Four swinging fingers lift a plastic pallet by notches in its sides. Design one. The datum is the axis of its pivot shaft; "in" is toward the pallet.

- Shaft: 30 journal, with a key 8 wide and 22 long that turns the finger.
- Pallet side: a stringer from 65 to 95 in. The notch is 240 wide, with its roof 260 above the axis and its mouth open down to 170.
- The finger swings in under the roof, then rises and takes 2.45 kN at 80 in.
- A fixed upright stop face lies 42.9 out, from 53.5 to 83.5 below the axis. The load itself must hold the finger against it if the drive fails.
- Swung back 27°, it must clear the passing pallet.
- Dusty plant. 240 a year.

Placing the load in front of the pivot and the stop behind and below it makes the pallet lock the finger: 2.45 × 80 = 196 N m presses the tail outward. The key only has to swing it.

The shape is a hook. Its flat top stands 232 above the axis, 28 under the notch's roof, and the nose reaches 147 in. Swung back 27°, the nose is 38 in, which clears the pallet by 27.

Where the arm leaves the upright it is 35 deep, and 2.45 kN acting 46 further in gives 22 MPa. Should the pallet rock onto two fingers, that doubles and still suits S355. The thickness of 25 is for the plastic: on a 30 stringer the pressure is 3.3 MPa.

The outline is laser-cut, with the bore left small, then bored to 30, chamfered and broached for the key.

CAD program (build123d, mm):

```python
"""Finger. Drawn as it stands under the pallet: the load presses its tail against the stop face, with or without the drive."""

from collections import namedtuple
from build123d import *

UP = (0, 0, 1)
ON_BASE = (Align.CENTER, Align.CENTER, Align.MIN)
PITCH = {4: 0.7, 5: 0.8, 6: 1, 8: 1.25, 10: 1.5, 12: 1.75, 16: 2, 20: 2.5}  # ISO 261, coarse
LEAD_IN = 0.8  # chamfer on machined bores
Drilling = namedtuple("Drilling", "at along d depth kind sink", defaults=("plain", 0))
Pillow = namedtuple("Pillow", "bore height length width base bolts slot crown neck insert_d insert_w ring_d ring_short ring_long screw screw_z nipple")
SY30 = Pillow(30, 42.9, 152, 40, 16.5, 117.5, (23.5, 14), 39, 25, 62, 18, 39.7, 15.9, 22.2, 6, -17, 45)  # ISO 3228
ROCK_BORE = SY30.bore
FINGER_T = 25
FINGER_LAND = 232
FINGER_TAIL = -78
STOP_FACE = SY30.height
FINGER_OUTLINE = [(STOP_FACE, FINGER_TAIL), (STOP_FACE, -40), (12, FINGER_LAND), (-113, FINGER_LAND), (-147, 213), (-147, 205),
                  (-123, 205), (-34, 197), (-34, -12), (20, FINGER_TAIL)]  # its underside clears a pallet's bottom bar, 22 high
ROCK_KEY = (8, 7, 22)
HUB_KEY_DEPTH = 3.3


def place(origin, z=UP, x=None):
    return Plane(origin, x_dir=x, z_dir=z).location


def tap_drill_depth(hole):
    return hole.depth + 3 * PITCH[hole.d]


def drill(holes):
    """Cuts holes into the part that is being built."""
    for hole in holes:
        with Locations(place(hole.at, hole.along)):
            Cylinder(hole.d / 2, hole.depth, align=ON_BASE, mode=Mode.SUBTRACT)
            if hole.sink:
                Cone(hole.sink / 2, hole.d / 2, (hole.sink - hole.d) / 2, align=ON_BASE, mode=Mode.SUBTRACT)
            if hole.kind == "blind":
                Cylinder((hole.d - PITCH[hole.d]) / 2, tap_drill_depth(hole), align=ON_BASE, mode=Mode.SUBTRACT)


def lead_ins(bore, thickness):
    """Chamfers both ends of the bore at the origin of the plate that is being built."""
    drill([Drilling((0, 0, k * thickness / 2), (0, 0, -k), bore, LEAD_IN, sink=bore + 2 * LEAD_IN) for k in (-1, 1)])


def keyed_bore(diameter, key_width, key_depth):
    """Cuts a bore with its keyway toward +x into the sketch that is being built."""
    Circle(diameter / 2, mode=Mode.SUBTRACT)
    Rectangle(diameter / 2 + key_depth, key_width, align=(Align.MIN, Align.CENTER), mode=Mode.SUBTRACT)


with BuildPart() as part:
    with BuildSketch() as outline:
        Polygon(*FINGER_OUTLINE, align=None)
        for corner, radius in zip(FINGER_OUTLINE, (5, 100, 30, 20, 4, 4, 30, 15, 40, 10)):
            fillet(outline.vertices().sort_by_distance(corner)[0], radius)
        keyed_bore(ROCK_BORE, ROCK_KEY[0], HUB_KEY_DEPTH)
    extrude(amount=FINGER_T / 2, both=True)
    lead_ins(ROCK_BORE, FINGER_T)

result = part.part
```
